- One pin per robot, 4,000 a year. It holds the eye of a spring balancer in a fork on the swinging arm.
- Datum: the fork's outer face; depths run inward.
- Fork cheeks at 0 to 25 and 77 to 102 mm, bored 39.97 mm. The face has four M6 threads on a 52 mm circle, at 45°.
- Needle rollers run directly on the pin from 41 to 61 mm. Seal lips run at 36 to 41 and 66 to 71 mm, all for a 40 mm shaft.
- The eye has a free space for grease from 61 to 66 mm. Grease comes from an M10 x 1 nipple outside the fork.
- Pull up to 28 kN, toward the balancer, which lies behind the arm; the eye swings through 171°.
- The pin must neither turn nor creep out.

The rollers need a hard, ground track, and the pin bends under 28 kN, so it wants a tough core. Case-hardened 16MnCr5 gives both. It is turned, drilled, hardened and ground.

I keep one diameter of 40 mm over the first 98 mm, a press fit of 0.03 mm in both cheeks. With the cheeks' middles 77 mm apart, the moment is 14,000 × (38.5 − 5) = 470,000 N mm, and the stress about 75 MPa.

A head 64 mm across and 8 thick takes four M6 screws, which stop the pin from turning or creeping.

The nipple screws into the head's centre. From there a 9 mm hole runs down the pin, and a 3 mm cross hole leaves it at 63.5 mm, in the middle of the grease space. It so misses the rollers' track and the seals. It points backward, to the side where the eye doesn't press with the arm upright.

On its way in, the pin's end passes both seals and the cross hole passes the first. Either may cut the lips: a plain 0.5 mm chamfer would leave the end 39 mm across, where a seal for a 40 mm shaft wants about 37, and a drilled hole's edge is sharp. So the end has a taper of 20° over 4 mm, down to 37.1 mm, and the hole a 0.5 mm chamfer. That makes its mouth 4 mm wide, from 61.5 to 65.5 mm, still inside the grease space. After grinding, taper and chamfer are polished smooth and their edges rounded. The far cheek still grips 21 mm; the middle of that grip lies 2 mm nearer the eye than the cheek's, so the stress doesn't rise.

The model, in CadQuery:

```python
"""Crank pin. The fork's outer face is z = 0, depths run toward -z, and -y points backward."""

import math
import cadquery as cq

PIN_D = 40
NEEDLE_W = 20
PIN_HEAD_D, PIN_HEAD_T = 64, 8
EYE_SHOULDER = 5  # between the eye's needle bearing and its second seal; the grease comes in here, beside the needles' track
CLEVIS_W = 102
LEAD_IN, LEAD_IN_ANGLE = 4, 20  # the taper that opens the seals' lips: its length, and its angle to the axis. It and the cross hole's chamfer are polished, their edges rounded

# The turned blank
part = (
    cq.Workplane("XZ")
    .polyline([
        (0, -CLEVIS_W),
        (PIN_D / 2 - LEAD_IN * math.tan(math.radians(LEAD_IN_ANGLE)), -CLEVIS_W),
        (PIN_D / 2, LEAD_IN - CLEVIS_W),
        (PIN_D / 2, 0),
        (PIN_HEAD_D / 2 - 0.5, 0),
        (PIN_HEAD_D / 2, 0.5),
        (PIN_HEAD_D / 2, PIN_HEAD_T - 0.5),
        (PIN_HEAD_D / 2 - 0.5, PIN_HEAD_T),
        (0, PIN_HEAD_T),
    ])
    .close()
    .revolve(360, (0, 0, 0), (0, 1, 0))
)

# The grease bore, with an M10 x 1 thread at its mouth, at the major diameter
part = part.faces(">Z").workplane().hole(9, 76)
part = part.faces(">Z").workplane().hole(10, 9)

# Clearance for M6 screws through the head
part = part.faces(">Z").workplane().polarArray(26, 45, 360, 4).hole(6.6)

# The cross hole
mouth = -PIN_D / 2 - 0.5  # backward, toward the balancer: the eye doesn't press there with the arm upright. Half of the chamfer's depth lies outside the pin
cross_hole = (
    cq.Workplane("XY", origin=(0, 0, -(CLEVIS_W + NEEDLE_W + EYE_SHOULDER) / 2))
    .polyline([(0, mouth), (2.5, mouth), (1.5, mouth + 1), (1.5, mouth + 18), (0, mouth + 18)])
    .close()
    .revolve(360, (0, 0, 0), (0, 1, 0))
)

result = part.cut(cross_hole)
```
